Design the support for a lift-off drip tray on the left of a bench instrument; 200 a year. Measure x outward from the cabinet's left face, y back from its front, z up from the underside of its floor, which is 14 mm above the bench.

The tray is thin plastic, hollow below. Its skirt covers x 0.5 to 72.5 and y 38 to 208 and ends at z 0.5. The underside of its top is at z 25. A well hangs inside: with its wall it takes x 8.5 to 64.5 and y 49.5 to 196.5, down to z 16.

The floor is 1.5 mm steel and starts 5 mm inside the cabinet. The cabinet's skirt is open for you from y 69 to 177. Rubber feet of 18 mm stand at x −22, y 13 and 203.

The tray must not tip when 20 N press on its outer edge, and must lift off by hand. Expect acid drips.

The tray can only be held from inside, in the strips between skirt and well. I use one blank of 3 mm DC01, laser cut, bent and powder coated against the acid.

Two ribs, 54 mm long, stand up at y 43.5 and 202.5 to z 25, where the tray's top rests on them. They clear the well by 3 mm. A flat ledge runs out to x 79 and, from x 67 on, spans y 38 to 208. If someone presses on the outer edge, the skirt meets the ledge after 0.5 mm, and the tray can't tip. A ledge that ended at x 72 would reach only 1 mm under the skirt, while the tray can slide about 6 mm outward before the ribs stop it. The skirt then stands at x 77 to 78.5, still on the ledge. And if the ledge ended 14.5 mm short of the tray's front and back, a corner could dip.

The ledge's ends pass the ribs at a distance of 3.5 mm and stay flat, so the bending die must end in that gap. Fingers still get under the skirt at front and back to lift the tray.

A neck 106 mm wide passes through the opening and reaches 36 mm in, under the floor. Two M4 screws hold it 12 mm in, so that the end beyond them bears up against the floor. At the screws, 20 N on a 91 mm lever give 1,820 N mm. Over 97 mm of remaining width that is 13 MPa. On an end of the ledge, 20 N on a 14.5 mm lever give 290 N mm. Over its 12 mm of width that is 16 MPa.

CAD program (build123d, mm):

```python
"""Left carrier. Here x runs into the cabinet, so what lies outside has negative x, and z starts at the bench, 14 mm below the floor's underside."""

from build123d import *

UP = (0, 0, 1)
DOWN = (0, 0, -1)


def at(point, normal=UP):
    """A place on a face, with z pointing out of it."""
    return Plane(origin=point, z_dir=normal).location


CLEAR = {3: 3.4, 4: 4.5}
SHEET = 1.5
BASE_Z = 14
TRAY_WALL = 1.5
TRAY_Z = BASE_Z + 0.5  # a tray stands on its carrier's ribs, with its trimmed rim clear
LEFT_TRAY = dict(outline=(-72.5, -0.5, 38, 208), radii=(7, 7), height=26, well=(-63, -10, 51, 195), depth=9)
LEFT_NECK = (70, 176)
CARRIER_T = 3
CARRIER_REACH = 36
CARRIER_SCREW_X = 12
RIB_INSET = 5.5
LEDGE_OUT, LIP_W = 6.5, 12  # the ledge stands out past the tray's skirt, which can slide 6 outward; its lip runs the tray's full length
LEFT_CARRIER_SCREWS = [at((CARRIER_SCREW_X, y, BASE_Z - CARRIER_T), DOWN) for y in (LEFT_NECK[0] + 14, LEFT_NECK[1] - 14)]


def block(x0, x1, y0, y1, z0, z1, mode=Mode.ADD):
    with Locations((x0, y0, z0)):
        Box(x1 - x0, y1 - y0, z1 - z0, align=Align.MIN, mode=mode)


def pierce(places, d, reach=10):
    """Through holes in what lies within reach of each place."""
    with Locations(*places):
        Hole(d / 2, reach)


def flange(start, end, up, height, t=SHEET):
    """A square flange. Its bend begins on the line from start to end on the sheet's inner face, to whose right it lies."""
    along = Vector(end) - Vector(start)
    out = along.normalized().cross(Vector(up))
    with BuildSketch(Plane(start, x_dir=out, z_dir=out.cross(Vector(up)))) as section:
        with BuildLine():
            RadiusArc((0, -t), (2 * t, t), -2 * t)
            Polyline((2 * t, t), (2 * t, height - t), (t, height - t), (t, t))
            RadiusArc((t, t), (0, 0), t)
            Line((0, 0), (0, -t))
        make_face()
    extrude(section.sketch, along.length, dir=along.normalized())


def outline(x0, x1, y0, y1, left=0, right=0, z=0):
    """A rectangle whose left and right corners are rounded."""
    with BuildSketch(Plane.XY.offset(z)) as plan:
        with Locations((x0, y0)):
            Rectangle(x1 - x0, y1 - y0, align=Align.MIN)
        for end, radius in ((0, left), (-1, right)):
            if radius:
                fillet(plan.vertices().group_by(Axis.X)[end], radius)
    return plan.sketch


tray = LEFT_TRAY
neck = LEFT_NECK
screws = LEFT_CARRIER_SCREWS
inward = 1

x0, x1, y0, y1 = tray["outline"]
edge = (x0 if inward > 0 else x1) - inward * LEDGE_OUT
ledge, lip = sorted((edge, (x0 + x1) / 2)), (*sorted((edge, edge + inward * LIP_W)), y0, y1)
x0, x1 = x0 + tray["radii"][0] + 2, x1 - tray["radii"][1] - 2
y0, y1 = y0 + RIB_INSET + 2 * CARRIER_T, y1 - RIB_INSET - 2 * CARRIER_T
ends, rib = sorted((inward * CARRIER_REACH, (x0 + x1) / 2)), TRAY_Z + tray["height"] - TRAY_WALL - (BASE_Z - CARRIER_T)
with BuildPart() as carrier:
    block(x0, x1, y0, y1, BASE_Z - CARRIER_T, BASE_Z)
    extrude(outline(*ends, *neck, 3, 3, BASE_Z), -CARRIER_T)
    extrude(outline(*ledge, y0 + CARRIER_T, y1 - CARRIER_T, z=BASE_Z), -CARRIER_T)
    extrude(outline(*lip, 3, 3, BASE_Z), -CARRIER_T)
    flange((x0, y0, BASE_Z), (x1, y0, BASE_Z), UP, rib, CARRIER_T)
    flange((x1, y1, BASE_Z), (x0, y1, BASE_Z), UP, rib, CARRIER_T)
    fillet(carrier.edges().filter_by(Axis.Y).group_by(Axis.Z)[-1], 3)
    pierce(screws, CLEAR[4])

result = carrier.part
```
